The fixed body under a hanging column; a camera head turns below it. Datum: pan axis and underside, x forward, in mm.

- Top: a 4 mm lid and the column's foot. M5 screws on radius 47 at 45° to x; 4 mm dowels at y = ±39. A safety wire, which catches the head should the column fail, has its eye on one more M5 screw, at x = -72, y = 41.
- Below: a motor 86 across, its mounting face at height 26.5, pilot 56. Six M3 screws on radius 40, at 0, 60, 120, 180, 240 and 310° from y toward x.
- Two battery packs, 150 x 25.6 x 50.6, pushed in from the rear, one way round only. A sprung latch on each outer side catches 36 from the rear end. A keeper on an M4 screw in the rear face, at y = ±41 and height 14, is each pack's second catch. At its front end each pack meets a contact block, 8 x 18.8 x 39.8, which two M3 screws hold through the side wall.
- Front panel 114 x 52 with a board 86 x 40 behind it; M3 screws 52 and 20 from its middle.
- Rear: three M12 sockets at y = -22, 0, 22. A rocker switch near the front.
- Hanging load 160 N. Rain must not reach the board.
- 20 a year.

Motor, batteries and board sit side by side, so their sizes add up to the housing's. From the axis outward: 43.5 mm for the motor's recess, 2 mm of wall, a 26 mm battery bay and 2.5 mm of outer wall make 74 mm, or 148 mm across. A 3 mm floor, the pack and 0.4 mm of play make the height of 54 mm.

At 20 a year I mill it from a block of 6061-T6; a casting would need a pattern, and machining on every side as well. The bays' inner corners have 5.5 mm radii, so that a 10 mm cutter reaches their floor.

Bulkheads of 6 mm part the open-ended bays from the board's room, and a 6 mm hole drains each bay. A contact block fills a notch of 19 x 40 mm in each bulkhead; it is bedded in silicone sealant, or rain would reach the board there. A 3 mm ledge in the bay's mouth admits a pack one way round only. A window in each side wall takes the latch.

The front corners are cut by 16 mm, and one of these faces carries the switch.

CAD program (FreeCAD, mm):

```python
"""Pan housing."""

import FreeCAD as App
import Part
from FreeCAD import Vector
import math

TIGHT = 0.02
LEAD = 0.5  # lead-in chamfer
PITCH = {2.5: 0.45, 3: 0.5, 4: 0.7, 5: 0.8, 6: 1}
CLEAR = {2.5: 2.9, 3: 3.4, 4: 4.5, 5: 5.5, 6: 6.6}
FOOT_SCREW_R = 47
FOOT_DOWEL = 4
FOOT_DOWEL_AT = 39
BARREL_D = 86
PILOT_D = 56
DRIVE_SCREW_R, DRIVE_SCREWS = 40, (0, 60, 120, 180, 240, 310)  # the odd one lets the motor on in one position only
DRIVE_RECESS = BARREL_D + 1
PAN_REAR = -101
PAN_FRONT = 80
PAN_HALF = 74
PAN_FACET = 16
PAN_H = 54
PAN_WALL = 2.5
PAN_FLOOR, PAN_END_WALL, BAY_FROM, ISLAND, PAN_CORNER = 3, 4, 45.5, 47, 5.5
PAN_SEAT, PAN_BEND = 26.5, 9
LID_SCREWS = [(x, s * y) for x, y in ((-93, 41), (51.5, 47)) for s in (1, -1)]
SAFETY_EYE = (-72, 41)
SIDE_WINDOW, SIDE_SLOT = (-65, 5, 14, 42), (40, 33)  # from, to, low, high; the slot's end and lower edge
BATTERY_L = 150
BATTERY_KEY = 3
BAY_LEAD = 1.2
BULKHEAD, CONTACT_L, CONTACT_W, CONTACT_SILL, DRAIN_D = 6, 8, 19, 14, 6
KEEPER_AT = (41, 14)
SOCKETS_Y, SOCKET_THREAD = (-22, 0, 22), 12
PANEL_OPENING = (94, 44)
PANEL_SCREWS = [(y, z) for y in (-52, 52) for z in (-20, 20)]
ROCKER_CUTOUT = (12.9, 19.2)
UP = Vector(0, 0, 1)
DOWN = Vector(0, 0, -1)
PX = Vector(1, 0, 0)
NX = Vector(-1, 0, 0)
PY = Vector(0, 1, 0)
BOTH = (1, -1)


def polar(r, angle, z=0):
    return Vector(r * math.cos(math.radians(angle)), r * math.sin(math.radians(angle)), z)


def around(r, angles, z=0):
    return [polar(r, a, z) for a in angles]


def drilled(body, points, way, d, depth):
    """Holes at the points; way is out of the face that they enter."""
    return body.cut([Part.makeCylinder(d / 2, depth, Vector(p), way * -1) for p in points])


def tapped(body, points, way, d, depth):
    """A blind thread, with its core hole three pitches deeper."""
    body = drilled(body, points, way, d, depth)
    return drilled(body, points, way, d - PITCH[d], depth + 3 * PITCH[d])


def reamed(body, points, way, d, depth):
    """A blind dowel hole; its drill goes a little deeper."""
    body = drilled(body, points, way, d, depth)
    return drilled(body, points, way, round(d - 0.2, 1), depth + 1)


def coned(body, points, way, d, depth):
    """A 90 degree mouth, d across at the face."""
    return body.cut([Part.makeCone(d / 2, d / 2 - depth, depth, Vector(p), way * -1) for p in points])


def seated(body, points, way, d, depth):
    """A bore that something fits into, with its lead-in."""
    body = drilled(body, points, way, d, depth)
    return coned(body, points, way, d + 2 * LEAD, LEAD)


def block(xs, ys, zs):
    return Part.makeBox(abs(xs[1] - xs[0]), abs(ys[1] - ys[0]), abs(zs[1] - zs[0]),
                        Vector(min(xs), min(ys), min(zs)))


def outline(points, z=0):
    """A polygon face at height z; a third number rounds that corner."""
    corners = [Vector(p[0], p[1], z) for p in points]
    pieces = []  # the points that each corner gives: itself, or its arc's start, middle and end
    for i, p in enumerate(points):
        corner = corners[i]
        if len(p) < 3:
            pieces.append([corner])
            continue
        u = (corners[i - 1] - corner).normalize()
        v = (corners[(i + 1) % len(corners)] - corner).normalize()
        half = u.getAngle(v) / 2
        inward = (u + v).normalize()
        reach = p[2] / math.tan(half)
        middle = corner + inward * (p[2] / math.sin(half) - p[2])
        pieces.append([corner + u * reach, middle, corner + v * reach])
    edges = []
    for i, piece in enumerate(pieces):
        edges.append(Part.LineSegment(pieces[i - 1][-1], piece[0]).toShape())
        if len(piece) == 3:
            edges.append(Part.Arc(*piece).toShape())
    return Part.Face(Part.Wire(edges))


def rounded_rectangle(w, h, r, x=0, z=0):
    return outline([(x - w / 2, -h / 2, r), (x + w / 2, -h / 2, r), (x + w / 2, h / 2, r), (x - w / 2, h / 2, r)], z)


FOOT_DOWELS = [(0, s * FOOT_DOWEL_AT, PAN_H) for s in BOTH]
FOOT_SCREWS = around(FOOT_SCREW_R, range(45, 360, 90), PAN_H)


def drive_seat(body, place, depth):
    """What the housing gives the motor: the pilot's bore, which goes on as room for the driver board on the motor's back, and six threads."""
    way = place.Rotation.multVec(UP)
    body = seated(body, [place.Base], way, PILOT_D, depth)
    return tapped(body, [place.multVec(p) for p in around(DRIVE_SCREW_R, DRIVE_SCREWS)], way, 3, 8)


PAN_OUTLINE = [(PAN_REAR, -PAN_HALF), (PAN_FRONT - PAN_FACET, -PAN_HALF, 3), (PAN_FRONT, PAN_FACET - PAN_HALF),
               (PAN_FRONT, PAN_HALF - PAN_FACET), (PAN_FRONT - PAN_FACET, PAN_HALF, 3), (PAN_REAR, PAN_HALF)]
BAY_TO, BATTERY_END = PAN_HALF - PAN_WALL, PAN_REAR + BATTERY_L
BAY_Y = (BAY_FROM + BAY_TO) / 2
PAN_DRIVE_SEAT = App.Placement(Vector(0, 0, PAN_SEAT), App.Rotation(PY, PX, DOWN))
PANEL = App.Placement(Vector(PAN_FRONT, 0, PAN_H / 2), App.Rotation(PY, UP, PX))
ROCKER = App.Placement(Vector(PAN_FRONT - PAN_FACET / 2, PAN_FACET / 2 - PAN_HALF, PAN_H / 2),
                       App.Rotation(Vector(1, 1, 0), UP, Vector(1, -1, 0)))
SOCKETS = [(PAN_REAR, y, PAN_H / 2) for y in SOCKETS_Y]
KEEPERS = [(PAN_REAR, s * KEEPER_AT[0], KEEPER_AT[1]) for s in BOTH]

r, front, wall = PAN_CORNER, PAN_FRONT - PAN_END_WALL, BATTERY_END + BULKHEAD
facet = PAN_FRONT - PAN_FACET - 0.4 * PAN_WALL + BAY_TO  # x + y on the inside of a cut corner
room = [(front, facet - front, PAN_BEND), (wall, facet - wall, r), (wall, BAY_FROM - 4, 2), (ISLAND, BAY_FROM - 4, r)]
bay = [(BATTERY_END, BAY_FROM, r), (BATTERY_END, BAY_TO, r), (PAN_REAR + 4, BAY_TO), (PAN_REAR, BAY_TO + BAY_LEAD), (PAN_REAR, BAY_FROM - BAY_LEAD), (PAN_REAR + 4, BAY_FROM)]

housing = outline(PAN_OUTLINE).extrude(UP * PAN_H)
housing = housing.makeChamfer(1.5, [e for e in housing.Edges if e.BoundBox.ZMax < 0.01])

# the main board's room, and two battery bays behind its bulkheads
pockets = [outline(room + [(p[0], -p[1], *p[2:]) for p in room[::-1]], PAN_FLOOR)]
for s in BOTH:
    pockets.append(outline([(p[0], s * p[1], *p[2:]) for p in bay[::s]], PAN_FLOOR))
# room behind the sockets
pockets.append(rounded_rectangle(-ISLAND - PAN_REAR - PAN_END_WALL, 2 * BAY_FROM - 18, r,
                                 (PAN_REAR + PAN_END_WALL - ISLAND) / 2, PAN_FLOOR))
housing = housing.cut([p.extrude(UP * PAN_H) for p in pockets])

# a contact block fills each bulkhead's notch
housing = housing.cut([block((BATTERY_END - r, wall + r), (s * (BAY_TO - CONTACT_W), s * BAY_TO), (CONTACT_SILL, PAN_H))
                       for s in BOTH])
housing = drilled(housing, [(BATTERY_END - 8, s * BAY_Y, 0) for s in BOTH], DOWN, DRAIN_D, PAN_FLOOR)

# a ledge in each bay's mouth lets the battery in only with its latch outward
ledges = []
for s in BOTH:
    ledge = [(PAN_REAR + x, s * (BAY_FROM + y)) for x, y in ((4, 0), (80, 0), (40, BATTERY_KEY), (10, BATTERY_KEY))]
    ledges.append(outline(ledge[::s], PAN_FLOOR).extrude(UP * BATTERY_KEY))
housing = housing.fuse(ledges).removeSplitter()

# cable way over the motor's driver board
cable_way = Part.makeBox(2 * ISLAND + 4, 50, PAN_H, Vector(-ISLAND - 2, -25, PAN_SEAT + 11))
cable_way = cable_way.fuse(Part.makeCylinder(PILOT_D / 2 + 4, PAN_H, Vector(0, 0, PAN_SEAT + 11))).removeSplitter()
housing = housing.cut(cable_way)
housing = drilled(housing, [(0, 0, 0)], DOWN, DRIVE_RECESS, PAN_SEAT)
housing = drive_seat(housing, PAN_DRIVE_SEAT, PAN_H)

x0, x1, z0, z1 = SIDE_WINDOW
window = outline([(x0, z0, 3.5), (x1, z0, 3.5), (x1, SIDE_SLOT[1], 2), (*SIDE_SLOT, 3.5), (SIDE_SLOT[0], z1, 3.5), (x0, z1, 3.5)])
window = window.rotated(Vector(0, 0, 0), PX, 90)
for s in BOTH:
    housing = housing.cut(window.translated(PY * (s * PAN_HALF - PAN_WALL)).extrude(PY * (2 * PAN_WALL)))

opening = rounded_rectangle(*PANEL_OPENING, 3.5).extrude(DOWN * (PAN_END_WALL + 3))
housing = housing.cut(opening.transformed(PANEL.toMatrix()))
cutout = rounded_rectangle(*ROCKER_CUTOUT, 1.1).extrude(DOWN * 6)
housing = housing.cut(cutout.transformed(ROCKER.toMatrix()))

housing = drilled(housing, [PANEL.multVec(Vector(y, z, 0)) for y, z in PANEL_SCREWS], PX, 3, PAN_END_WALL + 2)
housing = drilled(housing, SOCKETS, NX, SOCKET_THREAD, PAN_END_WALL)
for s in BOTH:
    contact_screws = [(BATTERY_END + CONTACT_L / 2, s * PAN_HALF, PAN_H / 2 + z) for z in (-7, 7)]
    housing = drilled(housing, contact_screws, PY * s, CLEAR[3], PAN_WALL)
housing = tapped(housing, KEEPERS, NX, 4, 10)
housing = tapped(housing, [(*SAFETY_EYE, PAN_H)], UP, 5, 12)
housing = reamed(housing, FOOT_DOWELS, UP, FOOT_DOWEL - TIGHT, 7)
housing = tapped(housing, [(*p, PAN_H) for p in LID_SCREWS], UP, 3, 8)
housing = tapped(housing, FOOT_SCREWS, UP, 5, 13)

result = housing.removeSplitter()
Part.show(result)
```
